An oven door of 100 kg swings on two hinges, 660 mm apart. Design the half that is screwed to the door; we need 120 a year.
- Measure from the upright pin axis and the hinge's mid-height. The door's side lies 9 mm inward of the axis.
- Three M6 countersunk screws hold it, 29 mm ahead of the axis, at 0 and ±35 mm.
- It turns on an 8 mm pin in two bought bronze bushes, 10 mm outside and 10 mm long, with flanges 15 mm across and 1 mm thick.
- The cabinet's half has two knuckles of 16 mm diameter with a gap of 60.2 mm between them. They end at ±50 mm.
- At 110° the door must stop on a ridge of the cabinet's half. The ridge's face is radial, reaches 13 mm from the axis, and stands only beside those two knuckles. A root radius of 2 mm joins it to them.
- With the door shut, each hinge carries 670 N sideways and 750 N forward.
- At the stop, a 100 N push acts 930 mm from the pin.

The ridge's face is radial, so this leaf's outer face is laid through the pin axis. At 110° the two should meet flat. That makes the plate 9 mm thick, the distance from the axis to the door's side.

The plate is 100 mm high, because the ridge stands only at the top and bottom. There it begins 10 mm from the axis and passes the cabinet's knuckles with 2 mm to spare, or 1.9 mm at its two inner corners. In the middle it runs on into one knuckle, 58 mm long. With two bush flanges that makes 60 mm in a gap of 60.2 mm. The inner corners have a radius of only 1.5 mm. At 3.5 mm they would foul the ridge's root radius by 0.15 mm, just before the faces meet. They would also start 6.5 mm from the axis, under the flanges' rims, and hold each flange off by 0.15 mm. That would make 60.3 mm, which doesn't go in. At 1.5 mm they start 8.5 mm from the axis, clear of the flanges, and lie 9.9 mm from it beside the ridge, where the root radius ends at 9.8 mm.

The knuckle is 16 mm across and bored 10 mm for the bushes, which leaves a 3 mm wall. The push at the stop loads each hinge most, with 100 × 930 / (2 × 11.5) = 4 kN. The door's weight still pulls sideways there, and adds its 670 N at the upper hinge. That makes 4.7 kN, and presses the bushes with 4,700 / (2 × 8 × 10) = 29 N/mm².

That push also pries the plate off the door. The plate runs 14 mm past its screws, so they share 100 × 930 / (2 × 14) = 3.3 kN. At the upper hinge the weight pulls at the pin, 43 mm from the plate's front edge, and adds 670 × 43 / 14 = 2.1 kN. That makes 5.4 kN, or 1.8 kN a screw, which an M6 bears with ease. The leaf is milled from a block of 304, with knuckle and plate in one piece.

The part in CadQuery (millimetres):

```python
"""Door leaf."""

import cadquery as cq

M6_CLEAR = 6.6
M6_SINK = 13.44
FACE_Y = 98
DOOR_T = 92
HINGE_LEAF = 9
HINGE_H = 100
KNUCKLE_R = 8
KNUCKLE_H = 58
DOOR_LEAF_W = 43
LEAF_EDGE = 3
LEAF_GAP = 10
LEAF_CORNER = 1.5
BUSH_D = 10
HINGE_Y = (DOOR_T + FACE_Y) / 2
DOOR_SCREW_Y = 66
FIXING_PITCH = 35
FIXINGS = (-FIXING_PITCH, 0, FIXING_PITCH)

h, k = HINGE_H / 2, KNUCKLE_H / 2

leaf = (
    cq.Workplane("YZ")
    .polyline([(-DOOR_LEAF_W, -h), (-LEAF_GAP, -h), (-LEAF_GAP, -k), (0, -k),
               (0, k), (-LEAF_GAP, k), (-LEAF_GAP, h), (-DOOR_LEAF_W, h)])
    .close()
    .extrude(HINGE_LEAF)
)

# Inner corners beside the knuckle, small enough to clear the bush flanges and the ridge's root radius
leaf = (
    leaf.edges("|X")
    .edges(cq.selectors.BoxSelector((-1, -LEAF_GAP - 1, -k - 1), (HINGE_LEAF + 1, -LEAF_GAP + 1, k + 1)))
    .fillet(LEAF_CORNER)
)
leaf = leaf.edges("<X and <Y").fillet(LEAF_EDGE)

# Knuckle, bored through for its two bushes
leaf = (
    leaf.union(cq.Workplane("XY").cylinder(KNUCKLE_H, KNUCKLE_R))
    .copyWorkplane(cq.Workplane("XY", origin=(0, 0, k)))
    .hole(BUSH_D)
)

# Holes for ISO 10642 M6
leaf = (
    leaf.copyWorkplane(cq.Workplane("ZY", origin=(0, DOOR_SCREW_Y - HINGE_Y, 0)))
    .pushPoints([(z, 0) for z in FIXINGS])
    .cskHole(M6_CLEAR, M6_SINK, 90)
)

result = leaf
```
